An underwater vehicle hovers by means of a thruster in a vertical tunnel through its hull, and this is the wheel that moves the water.

The tunnel's bore is 281 mm. The wheel sits on a 25 mm shaft with an 8 × 7 × 50 key standing 3 mm proud, clamped between a sleeve and a 70 mm spinner that are 80 mm apart. It has to push both ways, and holding the vehicle down takes about 260 N for minutes on end; aim for 320. The motor is small: 12 N·m steady, 19 for short spells, 1,300 rpm at most. A grille at each mouth and the tunnel's own friction resist the flow, so the wheel must not overload the motor. Sea water with some sand. One per vehicle, six a year.

The motor's 12 N·m is the limit, so the blades are narrow and finely pitched. For 320 N the jet must leave at √(320 / (1,025 × 0.062)) = 2.2 m/s. A pitch of 160 mm gives 3.1 m/s at 1,180 rpm, which leaves a margin for slip. Whether the grilles and the tunnel take more than that has to be tested.

Four blades span 275 mm and clear the tunnel by about 3 mm. At the tip each covers about 32° of the circle, so well over half of it stays open. The sections are symmetrical, since the wheel must push up as well as down.

I have it investment-cast in 316: the twisted blades come to shape without milling, and the steel resists sand. Blade thickness along the shaft falls from 15 mm at the hub to under 6 at the tip. The hub, 70 across and 80 long, fills the space between sleeve and spinner, with a 25 mm bore and one through keyway.

CAD program (build123d, mm):

```python
"""Impeller."""

import math
from functools import cache
from types import SimpleNamespace
from build123d import *

SHAFT_D = 25
HUB_D = 70
HUB_LENGTH = 80
KEY_WIDE = 8
KEYWAY = 3.3
PROPELLER = SimpleNamespace(d=334, blades=3, pitch=300, root=38, tip=29)
IMPELLER = SimpleNamespace(d=275, blades=4, pitch=160, root=32, tip=16)
BLADE_ROOT, BLADE_TAPER, BLADE_EDGE = 18, 0.09, 1.6  # thickness along the shaft: at the axis, its fall per mm of radius, and at the edges


def sin(a): return math.sin(math.radians(a))


def cos(a): return math.cos(math.radians(a))


def polar(r, a): return (r * cos(a), r * sin(a))


def outline(*points, plane=Plane.XY):
    """A closed sketch through (u, v) points; (u, v, radius) arrives on an arc, clockwise if the radius is positive."""
    with BuildSketch(plane) as sketch:
        with BuildLine():
            pairs = zip(points, points[1:] + points[:1])
            add([RadiusArc(a[:2], b[:2], b[2], mode=Mode.PRIVATE) if len(b) > 2 else Edge.make_line(a[:2], b[:2]) for a, b in pairs])
        make_face()
    return sketch.sketch


def blade_edge(p):
    """A blade's edge seen along the shaft, as the centre and radius of its arc."""
    radius = 1.25 * p.d
    return RadiusArc(polar(28, p.root), polar(p.d / 2, p.tip), radius, mode=Mode.PRIVATE).arc_center, radius


def blade_sections(p, hand, under=None):
    """Lens-shaped sections of a blade along X, which work alike ahead and astern, about a helicoid of constant pitch; with under, of all that lies below the helicoid down to that z."""
    sections, (centre, radius) = [], blade_edge(p)
    for x in (18, 26, 36, 55, 80, 110, 140, 172):
        half, thick = centre.Y + math.sqrt(radius ** 2 - (x - centre.X) ** 2), BLADE_ROOT - BLADE_TAPER * x
        middle = [(half * s, hand * p.pitch * math.degrees(math.atan2(half * s, x)) / 360, (BLADE_EDGE + (thick - BLADE_EDGE) * (1 - s * s)) / 2) for s in (-1.02, -0.75, -0.4, 0, 0.4, 0.75, 1.02)]
        with BuildSketch(Plane.YZ.offset(x)) as sketch:
            with BuildLine():
                top = Spline(*[(y, z + (t if under is None else 0)) for y, z, t in middle])
                low = Spline(*[(y, z - t) for y, z, t in middle]) if under is None else Line((middle[0][0], under), (middle[-1][0], under))
                Line(top @ 0, low @ 0)
                Line(top @ 1, low @ 1)
            make_face()
        sections.append(sketch.sketch)
    return sections


def blade_plan(p):
    """A blade seen along the shaft: broad-tipped, as a close-fitting tunnel wants it."""
    r, edge = p.d / 2, blade_edge(p)[1]
    with BuildSketch() as sketch:
        add(outline(polar(28, -p.root), (*polar(r, -p.tip), -edge), (*polar(r, p.tip), -r), (*polar(28, p.root), -edge)))
        fillet([v for v in sketch.vertices() if v.X > r / 2], 28)
    return sketch.sketch


@cache
def wheel_casting(p_name, hand):
    p = {"propeller": PROPELLER, "impeller": IMPELLER}[p_name]
    with BuildPart() as blade:
        loft(blade_sections(p, hand))
        extrude(blade_plan(p), amount=HUB_LENGTH, both=True, mode=Mode.INTERSECT)
    with BuildPart() as part:
        Cylinder(HUB_D / 2, HUB_LENGTH, rotation=(0, 0, 180 / p.blades))
        with PolarLocations(0, p.blades):
            add(blade.part)
    return part.part


p_name = "impeller"
hand = 1

with BuildPart() as part:
    add(wheel_casting(p_name, hand))
    Cylinder(SHAFT_D / 2, HUB_LENGTH, mode=Mode.SUBTRACT)
    Box(SHAFT_D / 2 + KEYWAY, KEY_WIDE, HUB_LENGTH, align=(Align.MIN, Align.CENTER, Align.CENTER), mode=Mode.SUBTRACT)

result = part.part
```
